- Four of these join a robotic mower's outer shell to the rubber posts that it floats on.
- Datum: the centre of the post's ball, z up, mm.
- Below: a rubber ball Ø16 on a neck Ø11. It tilts up to 17° when the shell is bumped.
- Above: a boss under the shell, Ø7.5, its face at z 13.5, with a Ø2.8 hole up its middle.
- The shell is pushed on at the end of assembly and pulled off for service, without tools.
- Pull: 22 N each if someone lifts the 9 kg mower by its shell.
- Damp, dust and summer heat under a dark shell.
- 80,000 a year.

The shell has to snap on and pull off, and the ball is rubber, so the ball can do the yielding. Four stiff hooks leave an opening of 14.4 mm for the 16 mm ball, which is squeezed by 0.8 mm a side as it passes. Acetal keeps its shape in damp and lets the ball turn.

Inside, a 45° cone rests on top of the ball and carries the shell's weight. The mouth flares to 16.8 mm, so the neck tilts 17° without touching.

Undercut hooks usually need a collapsing core. Here each hook has a window above it, through which the upper mould half reaches down to form its holding face, so the mould simply opens. The windows' sides lean 3.5° to let the steel shut cleanly.

A 3.5 mm screw goes up through a 2.2 mm floor into the boss, its head sunk clear of the ball. Whether the hooks hold 22 N depends on the rubber and is to be tested.

The model, in CadQuery:

```python
"""Socket. z up from the ball's centre. Four hooks, each under a window, squeeze the rubber ball as it passes."""

import math
import cadquery as cq

SHUT_OFF = 3.5  # lean of the edges along which a mould's halves shut on each other
BALL_D = 16
SOCKET_H = 13.5


def lean(height, degrees):
    return abs(height) * math.tan(math.radians(degrees))


SOCKET_MOUTH, SOCKET_BARB, HOOK_Z, HOOK_SPAN = -6.5, 0.8, -3.7, 50
HOOK_TOP = -2


def window_outline(z):
    """The window's plan at height z, wider the higher it is above HOOK_Z."""
    grow = lean(z - HOOK_Z, SHUT_OFF)
    inside, half = BALL_D / 2 - SOCKET_BARB - 0.1, math.radians(HOOK_SPAN / 2 + 1)
    c, s = math.cos(half), math.sin(half)
    near_x, near_y = (inside - grow) * c - grow * s, (inside - grow) * s + grow * c
    far_x, far_y = BALL_D * c - grow * s, BALL_D * s + grow * c
    # the inner wall bends round a centre a little off the axis
    centre, bend = 0.5 / c, inside - 0.5 - grow
    bend_x, bend_y = centre + bend * c, bend * s
    return (
        cq.Workplane("XY", origin=(0, 0, z))
        .moveTo(bend_x, -bend_y)
        .lineTo(near_x, -near_y)
        .lineTo(far_x, -far_y)
        .lineTo(far_x, far_y)
        .lineTo(near_x, near_y)
        .lineTo(bend_x, bend_y)
        .threePointArc((centre + bend, 0), (bend_x, -bend_y))
        .close()
        .val()
    )


def socket_window():
    return cq.Workplane(obj=cq.Solid.makeLoft([window_outline(HOOK_TOP), window_outline(SOCKET_H)], True))


r = BALL_D / 2
socket = (
    cq.Workplane("XZ")
    .polyline([
        (1.95, SOCKET_H), (5.8, SOCKET_H), (6, 8.2), (r + 1.9, 4.3), (r + 2.2, SOCKET_MOUTH), (r + 0.4, SOCKET_MOUTH), (r + 0.15, HOOK_TOP),
        (r + 0.05, r * math.sqrt(2) - r - 0.05), (3.8, r * math.sqrt(2) - 3.8), (3.7, SOCKET_H - 2.2), (1.95, SOCKET_H - 2.2),
    ])
    .close()
    .revolve(360, (0, 0), (0, 1))
    .faces(">Z").edges(cq.selectors.RadiusNthSelector(-1)).fillet(1)
)

hook = (
    cq.Workplane("XZ")
    .polyline([(r + 0.4, SOCKET_MOUTH), (r + 1, SOCKET_MOUTH), (r + 1, HOOK_TOP), (r + 0.15, HOOK_TOP), (r - SOCKET_BARB, HOOK_Z)])
    .close()
    .revolve(HOOK_SPAN, (0, 0), (0, 1))
    .rotate((0, 0, 0), (0, 0, 1), -HOOK_SPAN / 2)
)
window = socket_window()

for angle in (0, 90, 180, 270):
    socket = socket.union(hook.rotate((0, 0, 0), (0, 0, 1), angle))
for angle in (0, 90, 180, 270):
    socket = socket.cut(window.rotate((0, 0, 0), (0, 0, 1), angle))

result = socket
```
